About 250 g of camera gimbal has to hang ahead of a quadcopter's body, and one bracket carries it through 3 g landings. The datum is the middle of the body plate's underside, with the nose toward -y and z up. M3 screws are available at (±38, -51) and (0, -62.5). The gimbal's mounting plate offers M2 threads at (0, -143.5) and (±15, -112.5), and its top face lies at z = -22. A motor cap 17.5 mm across stands up through that plate at (0, -127.5), to z = -17. It rides on soft dampers and needs 3 mm of room round it and 3.5 mm over it. Six thin cables come down behind the gimbal and need something to be tied to. The firm builds 100 a year.

At 3 g the gimbal pulls with 7.4 N, taken at the motor cap, 127.5 mm ahead of the centre. Levered over the screws at y = -51, that puts 7.4 × 76.5 / 11.5 = 49 N on the middle screw, or 3 MPa under its head in nylon. The shape is the harder part: wide at the body, narrow at the gimbal and hollow between. Powder-printed PA12 does that in one piece.

Two wings, 5 mm thick, run from the outer screws and meet ahead of the body. A tapered nose drops from there to the mounting plate, open toward the tail. A strut 12 mm wide ties the nose back to the middle screw, and the cables are strapped to it.

The motor cap moves in a pocket 23.5 mm across, with its roof at z = -13.5. The three M2 screws sit on 2 mm floors, each under a 4.4 mm well for head and driver.

The part in FreeCAD (millimetres):

```python
"""Gimbal bracket."""

import FreeCAD as App
import Part
from FreeCAD import Vector

ARM_Z = 230
GAP = 20  # between the plates
PLATE_T = 2
BELLY_Z = ARM_Z - GAP / 2 - PLATE_T
DECK_POST = (38, 51)  # the body's outer M3 screws, at ±x and -y
M2_CLEAR = 2.2
M3_CLEAR = 3.4
GIMBAL_Y, GIMBAL_Z = -145, 133
PAN_Y = 17.5
PAN_FACE = 51
CARRIER_T = 5
CAP_D = 17.5
CAP_L = 12
DAMPER_H = 9
SHEET_T = 1.5
SHEET_DROP = 5
BALL_Z = PAN_FACE + SHEET_T - SHEET_DROP  # underside of the dampers' balls
CUP_Z = BALL_Z + DAMPER_H
CUP_H = 6.5
UPPER_SCREWS = [(0, -16), (15, 15), (-15, 15)]
CAP_PLAY, CAP_HEADROOM = 3, 3.5  # the dampers' travel: round and over the pan motor's cap
BRACKET_STRUT_Y, BRACKET_STRUT_W, BRACKET_PAD_T, WING_T = -62.5, 12, 4, 5
SIDES = (1, -1)


def polygon(points, z):
    """A closed outline at height z."""
    corners = [Vector(x, y, z) for x, y in points]
    return Part.makePolygon(corners + corners[:1])


def bore(d, a, b):
    """A hole from its mouth a to b."""
    way = Vector(*b) - Vector(*a)
    return Part.makeCylinder(d / 2, way.Length, Vector(*a), way)


def make_gimbal_bracket():
    """Drawn from the middle of the bottom plate's underside."""
    foot, pan = GIMBAL_Z + CUP_Z + CUP_H - BELLY_Z, GIMBAL_Y + PAN_Y
    roof, room = GIMBAL_Z + PAN_FACE + CARRIER_T + CAP_L + CAP_HEADROOM - BELLY_Z, CAP_D / 2 + CAP_PLAY
    both = lambda half: half + [(-x, y) for x, y in reversed(half)]

    sole = [(5, pan - 19.5), (14, pan - 4), (13, pan + 18)]
    nose = Part.Face(polygon(both(sole), foot)).extrude(Vector(0, 0, 7))
    sections = ((foot + 7, sole), (-WING_T, [(5, -104), (33, -78)]))
    taper = Part.makeLoft([polygon(both(half), z) for z, half in sections], True, True)
    nose = nose.fuse(taper).removeSplitter()  # tapered nose
    sections = ((foot, [(3, pan + 4), (9, pan + 19)]), (-WING_T, [(2, -97.5), (29, -76)]))
    hollow = Part.makeLoft([polygon(both(half), z) for z, half in sections], True, True)
    bracket = nose.cut(hollow).removeSplitter()  # open toward the tail

    # V of two wings, with a pad at each outer M3 screw
    wing = [(5, -104), (47, -65), (47, -58), (42, -58), (41, -61), (2, -97.5)]
    wings = Part.Face(polygon(both(wing), -WING_T)).extrude(Vector(0, 0, WING_T))
    x, y = DECK_POST[0], -DECK_POST[1]
    sides = Part.makePolygon([Vector(x - 4.5, y, -WING_T), Vector(33.5, -70, -WING_T),
                              Vector(43.5, -60, -WING_T), Vector(x + 4.5, y, -WING_T)])
    end = Part.Arc(Vector(x + 4.5, y, -WING_T), Vector(x, y + 4.5, -WING_T), Vector(x - 4.5, y, -WING_T))
    pad = Part.Face(Part.Wire(sides.Edges + [end.toShape()])).extrude(Vector(0, 0, WING_T))
    wings = wings.multiFuse([pad, pad.mirror(Vector(0, 0, 0), Vector(1, 0, 0))]).removeSplitter()
    bracket = bracket.fuse(wings).removeSplitter()

    # rear strut
    profile = [(BRACKET_STRUT_Y + 4, 0), (BRACKET_STRUT_Y - 9, 0), (pan + 10, foot + 7), (pan + 10, foot), (pan + 19, foot),
               (BRACKET_STRUT_Y - 6, -BRACKET_PAD_T), (BRACKET_STRUT_Y + 4, -BRACKET_PAD_T)]
    corners = [Vector(-BRACKET_STRUT_W / 2, y, z) for y, z in profile]
    strut = Part.Face(Part.makePolygon(corners + corners[:1])).extrude(Vector(BRACKET_STRUT_W, 0, 0))
    bracket = bracket.fuse(strut).removeSplitter()

    # rear feet
    x, y, r = UPPER_SCREWS[1][0], pan + UPPER_SCREWS[1][1], 6.4 / 2
    a, b = Vector(-x, y - r, foot), Vector(x, y - r, foot)
    c, d = Vector(x, y + r, foot), Vector(-x, y + r, foot)
    slot = Part.Wire([
        Part.LineSegment(a, b).toShape(),
        Part.Arc(b, Vector(x + r, y, foot), c).toShape(),
        Part.LineSegment(c, d).toShape(),
        Part.Arc(d, Vector(-x - r, y, foot), a).toShape(),
    ])
    feet = Part.Face(slot).extrude(Vector(0, 0, 2))
    bracket = bracket.fuse(feet).removeSplitter()

    # room for the pan motor's cap to ride on the dampers
    bracket = bracket.cut(bore(2 * room, (0, pan, foot), (0, pan, roof - CAP_PLAY)))
    bracket = bracket.cut(Part.makeCone(room, CAP_D / 2, CAP_PLAY, Vector(0, pan, roof - CAP_PLAY)))

    holes = [bore(3, (0, -100.7, 0), (0, -100.7, -3))]  # where the wings meet
    for x, y in UPPER_SCREWS:
        holes.append(bore(M2_CLEAR, (x, pan + y, foot), (x, pan + y, foot + 2)))
        holes.append(bore(4.4, (x, pan + y, foot + 2), (x, pan + y, 0)))
    for s in SIDES:
        holes.append(bore(M3_CLEAR, (s * DECK_POST[0], -DECK_POST[1], 0), (s * DECK_POST[0], -DECK_POST[1], -WING_T)))
    holes.append(bore(M3_CLEAR, (0, BRACKET_STRUT_Y, 0), (0, BRACKET_STRUT_Y, -BRACKET_PAD_T)))
    for hole in holes:
        bracket = bracket.cut(hole)
    return bracket.removeSplitter()


result = make_gimbal_bracket()
Part.show(result)
```
